This housing joins the frame of an electric rod cylinder to its motor plate, 64 mm behind, and encloses the holding brake. The frame is an aluminium extrusion, 64 mm square, with a 49 mm bore, side grooves 10.7 mm wide reaching 29 mm from the axis, two T-slots 25 mm apart underneath for M6 square nuts, and M6 threads on a 50 mm square. A 52 mm pilot and a 4 mm dowel (x 14, y 27.5) stand 6 and 5 mm out of its end. The motor plate has a 52 mm spigot, 2 mm long, four M4 screws on 55 × 28 mm and a dowel hole at the same x and y. From the front face, the 47 mm brake reaches 23 mm in. Its air gap, at 13.6 mm, must be visible from above, under a lid with three M2 screws on a 16 mm circle. A 2.2 mm lead leaves at the rear, at x 26.5, y 0. The housing carries 1.5 kg and 0.66 N m; 500 a year.

The frame's own extrusion already has the bore for the brake, 5 mm holes to drill out for the M6 screws and a groove for the lead, so I saw a 64 mm length of it and machine the ends and top. No second die is needed.

The front seat is 52 mm across and 6.5 deep, the rear one 3 deep. Both are deeper than their pilots, so the end faces meet. Four long M6 screws enter from the rear, with heads sunk 6.5 mm so that the motor plate lies flat. Their counterbores leave 1.5 mm of wall outside. The M4 threads are 12 mm deep. The front dowel hole is free and the rear one tight, so each joint has one pressed end.

The window is 10 mm across, centred 16 mm from the front. It shows 11 to 21 mm and so includes the gap. A 45 degree bevel breaks the edge where the lead leaves its groove.

CAD program (CadQuery, mm):

```python
"""Brake housing."""

from math import cos, hypot, radians, sin
import cadquery as cq

EDGE = 0.5  # lead-in and edge break
PITCH = {2: 0.4, 2.5: 0.45, 3: 0.5, 4: 0.7, 5: 0.8, 6: 1, 10: 1.5}
TAP_DRILL = {2: 1.6, 2.5: 2.05, 3: 2.5, 4: 3.3, 5: 4.2, 6: 5, 10: 8.5}
CLEARANCE = {2: 2.4, 3: 3.4, 4: 4.5, 5: 5.5, 6: 6.6}
COUNTERBORE = {3: 6.5, 4: 8, 5: 10, 6: 11}
TAP_LEAD = 3  # pitches drilled beyond a blind thread
DOWEL_AT = (14, 27.5)
DOWEL_TIGHT, DOWEL_FREE, DOWEL_DRILL, DOWEL_DEPTH, DOWEL_RUNOUT = 3.98, 4.03, 3.8, 7, 1.5
FRAME = 64
FRAME_R = 2
BRAKE_HOUSING_L = 64
FRAME_BORE = 49  # stays as extruded, 1 clear of the brake all round
WAY_W, WAY_FLOOR, WAY_R = 10.7, 29, 0.8  # side grooves as extruded; the one at +x takes the brake's lead
PORT_PITCH = 50
PORT_M = 6
SLOT_PITCH, SLOT_MOUTH, SLOT_LIP, SLOT_W, SLOT_H, SLOT_R = 25, 6.5, 2, 10.5, 3.6, 0.5  # for DIN 562 M6 square nuts
SEAT_D = 52
BRAKE_SEAT_FRONT, BRAKE_SEAT_REAR = 6.5, 3
M6_SINK = 6.5
PLATE_SCREWS, PLATE_M, PLATE_THREAD = (55, 28), 4, 12
LID_CIRCLE = 16
LID_M = 2
LID_AT = 16
WINDOW_D = 10
LID_THREAD = 5
LEAD_WAY_AT = (26.5, 0)
LEAD_BEVEL_D = 8  # a countersink breaks the edge where the lead leaves its side groove


def circle_of(diameter, count, start=0):
    return [(diameter / 2 * cos(radians(start + 360 * k / count)), diameter / 2 * sin(radians(start + 360 * k / count))) for k in range(count)]


def corners_of(width, height):
    return [(sx * width / 2, sy * height / 2) for sx, sy in ((1, 1), (-1, 1), (-1, -1), (1, -1))]


def both_sides(x, y):
    return [(x, y), (-x, y)]


PORTS = corners_of(PORT_PITCH, PORT_PITCH)
LID_HOLES = circle_of(LID_CIRCLE, 3, 30)
PLATE_HOLES = corners_of(*PLATE_SCREWS)

REAR = cq.Workplane("XY", origin=(0, 0, BRAKE_HOUSING_L))
TOP = cq.Workplane("ZX", origin=(0, FRAME / 2, 0))  # points given as (z, x)


def tapped_hole(body, face, points, m, depth):
    return (
        body.copyWorkplane(face)
        .pushPoints(points).hole(m, depth)
        .pushPoints(points).hole(TAP_DRILL[m], depth + TAP_LEAD * PITCH[m])
    )


def dowel_hole(body, face, diameter):
    """A dowel hole at the origin of the face's workplane."""
    return (
        body.copyWorkplane(face)
        .pushPoints([(0, 0)]).hole(diameter, DOWEL_DEPTH)
        .pushPoints([(0, 0)]).hole(DOWEL_DRILL, DOWEL_DEPTH + DOWEL_RUNOUT)
    )


def seat(depth, diameter=SEAT_D, edge=EDGE):
    """A bored seat with its lead-in."""
    r = diameter / 2
    return (
        cq.Workplane("XZ")
        .polyline([(0, 0), (r + edge, 0), (r, edge), (r, depth), (0, depth)])
        .close()
        .revolve(360, (0, 0), (0, 1))
    )


def frame():
    bore = cq.Workplane("XY").circle(FRAME_BORE / 2).extrude(BRAKE_HOUSING_L)
    ways = cq.Workplane("XY").rect(2 * WAY_FLOOR, WAY_W).extrude(BRAKE_HOUSING_L).edges("|Z").fillet(WAY_R)
    mouths = (
        cq.Workplane("XY")
        .pushPoints(both_sides(SLOT_PITCH / 2, -FRAME / 2))
        .rect(SLOT_MOUTH, 2 * SLOT_LIP + SLOT_H)
        .extrude(BRAKE_HOUSING_L)
    )
    slots = (
        cq.Workplane("XY")
        .pushPoints(both_sides(SLOT_PITCH / 2, -FRAME / 2 + SLOT_LIP + SLOT_H / 2))
        .rect(SLOT_W, SLOT_H)
        .extrude(BRAKE_HOUSING_L)
        .edges("|Z")
        .fillet(SLOT_R)
    )
    return (
        cq.Workplane("XY")
        .rect(FRAME, FRAME)
        .extrude(BRAKE_HOUSING_L)
        .edges("|Z")
        .fillet(FRAME_R)
        .cut(bore)
        .cut(ways)
        .edges("|Z")
        .filter(lambda e: abs(hypot(e.Center().x, e.Center().y) - FRAME_BORE / 2) < 0.01)
        .fillet(WAY_R)
        .cut(mouths)
        .cut(slots)
    )


housing = (
    frame()
    .cut(seat(BRAKE_SEAT_FRONT))
    .cut(seat(BRAKE_SEAT_REAR).mirror("XY").translate((0, 0, BRAKE_HOUSING_L)))
    .copyWorkplane(REAR)
    .pushPoints(PORTS)
    .cboreHole(CLEARANCE[PORT_M], COUNTERBORE[PORT_M], M6_SINK)
)
housing = tapped_hole(housing, REAR, PLATE_HOLES, PLATE_M, PLATE_THREAD)
housing = dowel_hole(housing, cq.Workplane("YX", origin=(*DOWEL_AT, 0)), DOWEL_FREE)
housing = dowel_hole(housing, cq.Workplane("XY", origin=(*DOWEL_AT, BRAKE_HOUSING_L)), DOWEL_TIGHT)

lead_bevel = cq.Solid.makeCone(
    LEAD_BEVEL_D / 2, 0, LEAD_BEVEL_D / 2,
    pnt=cq.Vector(*LEAD_WAY_AT, BRAKE_HOUSING_L), dir=cq.Vector(0, 0, -1),
)
housing = housing.cut(cq.Workplane(obj=lead_bevel))

housing = housing.copyWorkplane(TOP).pushPoints([(LID_AT, 0)]).hole(WINDOW_D, FRAME / 4)
housing = tapped_hole(housing, TOP, [(LID_AT + z, x) for z, x in LID_HOLES], LID_M, LID_THREAD)

result = housing
```
